This shaft carries a servo motor's rotor, brake and encoder and drives a gearbox directly. Distances are behind the output shoulder.

- Output: 14 k6 x 30 mm, key 5 x 5 x 20, M5 centre thread.
- Seal lip on 16 mm: between 1.5 and 8.5 mm.
- Front bearing, bore 17: 13 to 25 mm.
- Rotor core and end plates, bore 20, pressed on from the rear: 34 to 122 mm.
- Brake hub, bore 17, 16 mm long, key 5 x 5 x 12: from 137.7 mm, with a 0.3 mm shim at each end.
- Rear bearing, bore 12: 167 to 177 mm, axially fixed with a 0.5 mm shim behind it.
- Encoder: 1:3 taper, 8 mm at the large end, M3 draw screw, shaft end at 182 mm.

Loads: 8.1 N m peak, 500 N radially at the middle of the output end, 100 N axially, 7,500 rpm. 20,000 a year.

Everything mounts from one end or the other, so the diameters fall both ways from a 23 mm collar. The rotor's front plate stops against one side of it and the front bearing against the other.

Bending is worst at the front bearing's rear edge: 16.3 N m on a 16.6 mm relief makes 36 MPa. Peak torque makes about 31 MPa at the output keyway. C45 is ample, and it takes induction hardening where the seal lip runs. The shaft is turned from bar, its keyways are milled, and the journals are ground between centres. Reliefs 0.2 mm deep let the wheel run out at those shoulders.

The core seat is 20.04 mm for a press fit. Behind it the shaft drops to 19.5 mm.

Circlip grooves of 16.2 and 11.5 mm hold brake hub and rear bearing, with their shims, against shoulders. The tail has the encoder's taper with an M3 thread beneath it, cut on the shaft's own axis so that the encoder runs true.

The part in CadQuery (millimetres):

```python
"""Shaft. The output shoulder is z = 0 and Z points to the output end, so places behind the shoulder are negative."""

import math
import cadquery as cq

HOUSING_L = 169.5
SEAL_D = 16
FRONT_D = 17
FRONT_AT = -25
STATOR_AT = -38
REGISTER_L = 5
REAR_D = 12
REAR_W = 10
REAR_AT = -7.5
CLAMP_GAP = 0.3  # the brake's body stands so far off the housing's plate that carries the rear bearing, so that its screws draw it against the bearing's outer ring
PITCH = {2.5: 0.45, 3: 0.5, 4: 0.7, 5: 0.8}
END_D, END_L = 14, 30  # DIN 748, k6
KEY_B, KEY_L, KEY_AT, KEYWAY_DEEP = 5, 20, 17.5, 3  # DIN 6885 A
KEYWAY_B = KEY_B - 0.03  # P9: the key sits tight
END_THREAD, CENTRE_D = 12.5, 8.1  # DIN 332 DS M5 without its protecting chamfer
RELIEF_R, RELIEF_DEEP = 0.4, 0.2  # run-outs of the grinding wheel, after DIN 509 E
JOURNAL_FIT, HUB_FIT, CORE_FIT = 0.005, 0.01, 0.04  # the journals are the middle of k5
TRACK_AT = -11.5
COLLAR_D = 23
CORE_D, WAIST_D = 20, 19.5
BRAKE_D, BRAKE_HUB_L, BRAKE_KEY_L = 17, 16, 12
SHIMS = {12: (12.15, 18, 0.5), 17: (17.15, 24, 0.3)}  # bore, outside, thickness
NECK_D = 16.5
TAIL_AT = -182
SHAFT_CLIPS = {12: (11.5, 3.3, 1.8), 17: (16.2, 3.8, 2.3)}  # DIN 471: groove, lug, back
SHAFT_CLIP_SLOT, SHAFT_CLIP_T = 1.1, 1
TAPER_D, TAPER_L, TAPER, TAIL_CENTRE_D = 8, 6, 1 / 3, 8.8
TAIL_THREAD = 13
ROTOR_L = 80
END_PLATE_T = 4
BRAKE_L = 18
AIR_GAP, ARMATURE_T, RING_SPRING_T = 0.2, 3.8, 0.5
BRAKE_HUB_T = 4
ROTOR_END = STATOR_AT - ROTOR_L
PLATE_AT = REGISTER_L - HOUSING_L
BRAKE_AT = PLATE_AT + CLAMP_GAP
REAR_BEARING_AT = REAR_AT - HOUSING_L
BRAKE_HUB_AT = BRAKE_AT + BRAKE_L + AIR_GAP + ARMATURE_T + RING_SPRING_T + BRAKE_HUB_T


def slope(degrees):
    return math.tan(math.radians(degrees))


def turned(*corners):
    """A round piece, revolved from its half section: corners are (radius, z)."""
    return cq.Workplane("XZ").polyline(corners).close().revolve(360, (0, 0, 0), (0, 1, 0))


def drilled(d, depth):
    """The depth of the core hole under a thread of that depth."""
    return depth + 3 * PITCH[d]


def tapped_hole(d, depth):
    """A blind thread below z = 0, with its core hole and the drill's point."""
    core, floor = (d - PITCH[d]) / 2, -drilled(d, depth)
    return turned((0, 0), (d / 2, 0), (d / 2, -depth), (core, -depth), (core, floor), (0, floor - core * slope(20)))


CORE_AT = STATOR_AT + END_PLATE_T
CORE_END = ROTOR_END - END_PLATE_T - 2
BRAKE_SEAT_AT = BRAKE_HUB_AT + SHIMS[BRAKE_D][2]
BRAKE_CLIP_AT = BRAKE_HUB_AT - BRAKE_HUB_L - SHIMS[BRAKE_D][2]
BEARING_CLIP_AT = REAR_BEARING_AT - SHIMS[REAR_D][2]
BRAKE_KEY_AT = BRAKE_HUB_AT - BRAKE_HUB_L / 2
FRONT_STEPS = [(END_D, END_L, 0, 0.8), (SEAL_D, 0, TRACK_AT, 0.3), (FRONT_D + JOURNAL_FIT, TRACK_AT, FRONT_AT, 0.5), (COLLAR_D, FRONT_AT, CORE_AT, 0.3)]
REAR_STEPS = [
    (REAR_D + JOURNAL_FIT, TAIL_AT, REAR_BEARING_AT + REAR_W, 0.5),
    (NECK_D, REAR_BEARING_AT + REAR_W, BRAKE_CLIP_AT - 3, 0.2),
    (BRAKE_D + HUB_FIT, BRAKE_CLIP_AT - 3, BRAKE_SEAT_AT, 0.25),
    (WAIST_D, BRAKE_SEAT_AT, CORE_END, 0.2),
    (CORE_D + CORE_FIT, CORE_END, CORE_AT, 0.25),
]
GROUND_STEPS = [FRONT_STEPS[0], FRONT_STEPS[2], REAR_STEPS[0], REAR_STEPS[2]]
SHAFT_GROOVES = [(SHAFT_CLIPS[d][0], z + SHAFT_CLIP_SLOT - SHAFT_CLIP_T) for d, z in ((REAR_D, BEARING_CLIP_AT), (BRAKE_D, BRAKE_CLIP_AT))]
KEYWAYS = [(END_D, KEY_AT, KEY_L), (BRAKE_D, BRAKE_KEY_AT, BRAKE_KEY_L)]

outline = []
for steps in (FRONT_STEPS, REAR_STEPS):
    side = []
    for step in steps:
        d, free, shoulder, c = step
        r = d / 2
        way = math.copysign(1, free - shoulder)
        side += [(r - c, free), (r, free - c * way)]
        if step in GROUND_STEPS:
            side += [(r, shoulder + 3 * RELIEF_R * way), (r - RELIEF_DEEP, shoulder + 2 * RELIEF_R * way), (r - RELIEF_DEEP, shoulder)]
        else:
            side.append((r, shoulder))
    outline.append([p for p, q in zip(side, [(0, 0), *side]) if math.dist(p, q) > 0.01])

relief_corners = [(d / 2 - RELIEF_DEEP, shoulder) for d, _, shoulder, _ in GROUND_STEPS]
shaft = (
    turned((0, END_L), *outline[0], *outline[1][::-1], (0, TAIL_AT))
    .edges("%CIRCLE")
    .filter(lambda e: any(math.dist((e.radius(), e.Center().z), corner) < 0.001 for corner in relief_corners))
    .fillet(RELIEF_R)
)

for groove, z in SHAFT_GROOVES:
    shaft = shaft.cut(cq.Workplane("XY", origin=(0, 0, z - SHAFT_CLIP_SLOT)).circle(COLLAR_D / 2).circle(groove / 2).extrude(SHAFT_CLIP_SLOT))

for d, z, length in KEYWAYS:
    floor = cq.Plane(origin=(0, d / 2 - KEYWAY_DEEP, z), xDir=(0, 0, 1), normal=(0, 1, 0))
    shaft = shaft.cut(cq.Workplane(floor).slot2D(length, KEYWAY_B).extrude(KEY_B))

shaft = shaft.cut(tapped_hole(5, END_THREAD).translate((0, 0, END_L)))
shaft = shaft.cut(turned((0, END_L), (CENTRE_D / 2, END_L), (0, END_L - CENTRE_D / 2 / slope(30))))

shaft = shaft.cut(tapped_hole(3, TAIL_THREAD).rotate((0, 0, 0), (1, 0, 0), 180).translate((0, 0, TAIL_AT)))
small = (TAPER_D - TAPER_L * TAPER) / 2  # the encoder's 1 : 3 taper
shaft = shaft.cut(turned((0, TAIL_AT), (TAPER_D / 2, TAIL_AT), (small, TAIL_AT + TAPER_L), (small, TAIL_AT + TAPER_L + 1), (0, TAIL_AT + TAPER_L + 1)))
shaft = shaft.cut(turned((0, TAIL_AT), (TAIL_CENTRE_D / 2, TAIL_AT), (0, TAIL_AT + TAIL_CENTRE_D / 2 / slope(30))))

result = shaft
```
